A robot's box-shaped steel pedestal stands on four corner feet, which tie it to a concrete floor. Design the foot. Measure from the pedestal's centre line, at floor level.

- Two upright walls, 20 mm thick, meet at a right angle over the foot. Their outer faces are 500 mm from the centre line, and their lower edges, 40 mm above the floor, are to be welded to it.
- Within 300 mm of the centre line each wall reaches down to 15 mm above the floor; keep clear of it there.
- The pedestal's top, a plate from 530 to 580 mm above the floor, overhangs the walls and reaches 550 mm from the centre line.
- Two M20 floor anchors hold each foot, with washers 37 mm across. They are threaded rods, bonded 170 mm deep into the floor. One M20 screw levels it.
- Nothing may reach beyond 700 mm from the centre line.
- Estimated worst load per foot: 11 kN upward, 20 kN downward, and 13 kN sideways when a runaway swing is stopped.
- Indoors, with cement dust and splashed water.
- 6,000 a year.

The walls leave 40 mm above the floor, so the foot is 40 mm plate in S235, which welds well. It is plasma-cut, then drilled and tapped. That thickness also gives the levelling screw a thread two diameters long, with no nut underneath.

The plate starts 305 mm from the centre line, 5 mm clear of the walls' lower parts, and ends at 612. The anchors go outside the walls, where a spanner reaches them: one beside each wall, 70 mm from its face. The top's edge is only 20 mm from their axes, too near for the body of a hammer drill. So the floor is drilled through the feet with a bit 800 mm long, which keeps the drill above the top. A bonded M20 rod needs a hole of 22 to 24 mm in the floor, and a masonry bit cuts about 0.5 mm over its size. Holes of 22 mm in the foot wouldn't let it through, and would leave the rod only 1 mm all round for drilling errors. So they are 26 mm, which the washers still cover by 5.5 mm all round. The gap of 3 mm round each rod is filled with mortar, so that both anchors take their share of the sideways load.

Half the uplift on one anchor bends the plate by 5.5 kN x 70 mm = 385 N m. Over 200 mm of width that is 7 MPa, so strength is no issue, and the foot stays stiff. Sideways, the two anchors share 13 kN. The levelling thread sits outside the corner, at 538 mm both ways. The outer corner is cut off, and the edges have 1 mm chamfers.

The part in CadQuery (millimetres):

```python
"""Pedestal foot."""

import cadquery as cq

FOOT_T = 40
PEDESTAL_CHAMFER = 1  # on the cut edges of top, walls and feet
FOOT_OUTLINE = [(305, 305), (612, 305), (612, 530), (530, 612), (305, 612)]
FOOT_ANCHOR_HOLES = [(570, 390), (390, 570)]  # the floor is drilled through them
FOOT_ANCHOR_HOLE_D = 26
FOOT_JACK_HOLE = (538, 538)
FOOT_JACK_HOLE_D = 20  # tapped through

foot = (
    cq.Workplane("XY")
    .polyline(FOOT_OUTLINE)
    .close()
    .extrude(FOOT_T)
    .faces("<Z or >Z")
    .edges()
    .chamfer(PEDESTAL_CHAMFER)
)

foot = (
    foot.faces(">Z")
    .workplane(origin=(0, 0, FOOT_T))
    .pushPoints(FOOT_ANCHOR_HOLES)
    .hole(FOOT_ANCHOR_HOLE_D)
    .pushPoints([FOOT_JACK_HOLE])
    .hole(FOOT_JACK_HOLE_D)
)

result = foot
```
